Inside each joint of a robot arm, a bundle of thin wires leaves a turning tube and plugs into a circuit board. Something must hold the bundle still there, so that its twist never reaches the plugs.

- Datum: the joint's axis and the board's component side.
- A rubber grommet made for a Ø8 hole grips the wires; it sits on the axis.
- Three M2.5 stand-offs rise 10 mm from the board, 22 mm from the axis, at 30, 150 and 270°.
- Plugs about 15 high stand between them, at 90, 210 and 330°. The closest, at 90°, is 3.9 deep by 10.9 wide, with its middle 11 mm from the axis. All must stay free to unplug.
- The joint turns up to 360° each way; the load is only the wires' twist and a light pull.
- Six per robot, 6,000 a year.

The stand-offs already set the height, so a flat plate is enough: 5052-H32 sheet, 1.5 thick, laser cut with no bends. At 6,000 a year that needs no tool.

A full disc would cover the plugs. A star with three arms follows the stand-offs and leaves the spaces between them open. The arms are 6 wide, which puts 1.5 mm or more of metal round each 2.9 screw hole and still clears the nearest plug by about 2 mm.

The centre is a Ø14 boss with the Ø8 hole for the grommet, so 3 mm of metal surrounds it. Inside corners have a radius of 2, where the arms carry the twist out to the screws. The star is the same in all three positions, so it can't be fitted at a wrong angle.

The part in CadQuery (millimetres):

```python
"""Cable holder."""

import math
import cadquery as cq

CLEAR = {2: 2.4, 2.5: 2.9, 3: 3.4, 4: 4.5, 5: 5.5}


def spaced(count, first=0):
    return tuple(first + 360 * k / count for k in range(count))


TUBE_BORE = 8
SERVICE_R = 22  # from the axis to the stand-offs
STANDOFFS = spaced(3, 60)
LEAD_ANGLE = 240
HOLDER_T, HOLDER_ARM, HOLDER_BOSS_D = 1.5, 6, 14


def polar(r, angle):
    return r * math.cos(math.radians(angle)), r * math.sin(math.radians(angle))


def on_board(angle):
    """Turns an angle counted round the joint into one on the board, which lies face down: the nearest plug, at LEAD_ANGLE, comes to 90."""
    return 90 + LEAD_ANGLE - angle


BOARD_HOLES = tuple(on_board(a) for a in STANDOFFS)


def make_cable_holder():
    """Stands over the board and carries the grommet that keeps the bundle's twist off the plugs. Its underside lies on z = 0, 10 above the board's component side."""
    holder = (
        cq.Workplane("XY")
        .transformed(rotate=(0, 0, BOARD_HOLES[0]))
        .circle(HOLDER_BOSS_D / 2)
        .extrude(HOLDER_T)
    )
    for a in BOARD_HOLES:
        arm = (
            cq.Workplane("XY")
            .transformed(rotate=(0, 0, a))
            .center(SERVICE_R / 2, 0)
            .slot2D(SERVICE_R + HOLDER_ARM, HOLDER_ARM)
            .extrude(HOLDER_T)
        )
        holder = holder.union(arm)

    # inner corners, where the arms meet the boss
    r = HOLDER_BOSS_D / 2 + 1
    holder = (
        holder.edges("|Z")
        .edges(cq.selectors.BoxSelector((-r, -r, -1), (r, r, HOLDER_T + 1)))
        .fillet(2)
    )

    return (
        holder.faces(">Z")
        .workplane(origin=(0, 0, 0))
        .hole(TUBE_BORE)
        .faces(">Z")
        .workplane(origin=(0, 0, 0))
        .pushPoints([polar(SERVICE_R, a) for a in BOARD_HOLES])
        .hole(CLEAR[2.5])
    )


result = make_cable_holder()
```
